The turner's 14 mm square key goes into this piece, which turns the gear ring of a lathe chuck. It lies radially; positions are radii from the chuck's axis, in mm.

It goes in from outside through a 36 bore that runs from R93 to the rim at R125, and its inner end finds a 12 hole in the hub, from R50 down to R41. Between R51 and R60 it passes an 18 wide gap. The ring has 60 bevel teeth, module 3, pressure angle 30.7°, pitch radius 90, face R66 to 92, gaps 5.3 wide at the pitch line; the ratio is 6:1 and the cones meet on the chuck's axis. A fixed 6.5 pin crosses at R103, its axis 17 from this piece's axis, and must hold it lengthwise against 1.2 kN outward.

Torque reaches 156 N m, rarely. Grease, some coolant. 4,500 a year.

Ten teeth follow from the ratio. At their mean pitch radius of 13.2 mm, 156 N m is 11.8 kN on the flanks, so the steel is case-hardened 16MnCr5, turned from bar.

The journal is 35.95 across and the teeth stay just inside that, so the piece passes through its own bearing. A 22 mm neck between teeth and journal lets the tooth cutter run out; in torsion it sees 75 MPa. On the inner side a 16 mm shank clears the gap and ends in an 11.95 pilot, which supports the teeth from both ends. The flanks fall back slightly at root and tip, so that no corner takes the load.

The pin lies in a groove 6.7 wide and 26.5 across at its floor, with 0.2 mm of end play. The socket is 14.1 square and 16 deep, and stops just short of that groove. A 14.5 pilot hole goes 3 mm deeper, as chip room for the broach. Journals are ground after hardening.

The model, in FreeCAD:

```python
"""Pinion."""

import FreeCAD as App
import Part
from FreeCAD import Vector
from math import acos, atan2, cos, degrees, hypot, pi, radians, sin, tan

EDGE = 1
PINION_D = 36
PILOT_D = 12
PLAY = 0.05
DRILL_POINT = 140
MODULE, PINION_TEETH, SCROLL_TEETH = 3, 10, 60  # straight bevel pair
PRESSURE = radians(30.7)  # ten teeth need no undercut at this angle, and a 60 degree cutter forms the scroll's flanks
PINION_ADDENDUM = 2.9
SCROLL_ADDENDUM = 2.5
PINION_TOOTH = 5
CROWN = 0.04  # the pinion's flank falls back at root and tip, so that no corner takes the load
GAP_SPAN = (0.72, 1.03)  # a tooth gap runs between these parts of the cone distance
PINION_END, SQUARE, SQUARE_DEPTH = 122.5, 14.1, 16  # socket for a 14 mm square key
SOCKET_MOUTH = 20
SOCKET_DRILL, SOCKET_DRILLED = 14.5, 19  # pilot hole of the socket
PILOT_END, SHANK_D, SHANK_START, TEETH_START, NECK_D, JOURNAL_START = 42.5, 16, 50.3, 68, 22, 95
GROOVE_AT, GROOVE_W, GROOVE_D = 103, 6.7, 26.5
PINION_R, SCROLL_R = MODULE * PINION_TEETH / 2, MODULE * SCROLL_TEETH / 2
CONE = hypot(PINION_R, SCROLL_R)
PINION_CONE = atan2(PINION_R, SCROLL_R)
PINION_TIP_SLOPE = tan(PINION_CONE + atan2(PINION_ADDENDUM, CONE))


def turned(profile):
    """A solid of revolution about Z from (radius, z) corners."""
    corners = [Vector(r, 0, z) for r, z in profile]
    face = Part.Face(Part.makePolygon(corners + corners[:1]))
    return face.revolve(Vector(0, 0, 0), Vector(0, 0, 1), 360)


def drilled(d, depth, point=DRILL_POINT):
    """A blind hole down from z = 0 that ends in the drill's point."""
    return turned([(0, 0), (0, -depth - d / 2 / tan(radians(point / 2))), (d / 2, -depth), (d / 2, 0)])


def pinion_flank():
    """The involute flank of a tooth gap from root to tip, as (height over the pitch line, half width)."""
    pitch = PINION_R / cos(PINION_CONE)
    base, points = pitch * cos(PRESSURE), []
    for roll in (acos(base / (pitch + PINION_ADDENDUM * 1.1)) * k / 7 for k in range(1, 8)):
        r, crown = base / cos(roll), CROWN * (base * (tan(roll) - tan(PRESSURE)) * sin(PRESSURE) / SCROLL_ADDENDUM) ** 2
        half = (pi * MODULE - PINION_TOOTH) / 2 / pitch + tan(roll) - roll - tan(PRESSURE) + PRESSURE + crown / r
        points.append((r * cos(half) - pitch, r * sin(half)))
    return points


def spline(points):
    curve = Part.BSplineCurve()
    curve.interpolate(points)
    return curve.toShape()


def gap_section(flank, cone, size=1):
    """Section of a tooth gap with a full round root, square to the pitch cone."""
    z = CONE * size
    side = [Vector(h * size, w * size, z) for h, w in flank]
    other = [Vector(p.x, -p.y, z) for p in side]
    top = Vector(2 * MODULE * size, 0, z)
    down = spline(side[::-1])
    tangent = down.tangentAt(down.LastParameter)
    root = Vector(side[0].x + side[0].y * tangent.x / (1 - tangent.y), 0, z)  # the arc runs on from the flank
    section = Part.Wire([
        Part.LineSegment(top, side[-1]).toShape(),
        down,
        Part.Arc(side[0], root, other[0]).toShape(),
        spline(other),
        Part.LineSegment(other[-1], top).toShape(),
    ])
    return section.rotated(Vector(0, 0, 0), Vector(0, 1, 0), degrees(cone))


def tooth_gap(flank, cone):
    return Part.makeLoft([gap_section(flank, cone, size) for size in GAP_SPAN], True, True)


pilot, shank, journal, neck, c = (PILOT_D - PLAY) / 2, SHANK_D / 2, (PINION_D - PLAY) / 2, NECK_D / 2, EDGE / 2
near, far = GROOVE_AT - GROOVE_W / 2, GROOVE_AT + GROOVE_W / 2
blank = turned([(0, PILOT_END), (pilot - c, PILOT_END), (pilot, PILOT_END + c), (pilot, SHANK_START), (shank, SHANK_START),
                (shank, TEETH_START), (TEETH_START * PINION_TIP_SLOPE, TEETH_START),
                (journal - EDGE / 4, (journal - EDGE / 4) / PINION_TIP_SLOPE),
                (journal - EDGE / 4, SCROLL_R), (neck, SCROLL_R), (neck, JOURNAL_START), (journal, JOURNAL_START),
                (journal, near), (GROOVE_D / 2, near), (GROOVE_D / 2, far), (journal, far),
                (journal, PINION_END - EDGE), (journal - EDGE, PINION_END), (0, PINION_END)])
gap, chip_room = tooth_gap(pinion_flank(), PINION_CONE), drilled(SOCKET_DRILL, SOCKET_DRILLED)
pinion = blank
for i in range(PINION_TEETH):
    pinion = pinion.cut(gap.rotated(Vector(0, 0, 0), Vector(0, 0, 1), 360 / PINION_TEETH * i))

mouth = Part.makeCone(SOCKET_MOUTH / 2, 0, SOCKET_MOUTH / 2 / tan(radians(DRILL_POINT / 2)),
                      Vector(0, 0, PINION_END), Vector(0, 0, -1))
square = Part.makeBox(SQUARE, SQUARE, SQUARE_DEPTH, Vector(-SQUARE / 2, -SQUARE / 2, PINION_END - SQUARE_DEPTH))
pinion = pinion.cut(chip_room.translated(Vector(0, 0, PINION_END))).cut(mouth).cut(square)

result = pinion.removeSplitter()
Part.show(result)
```
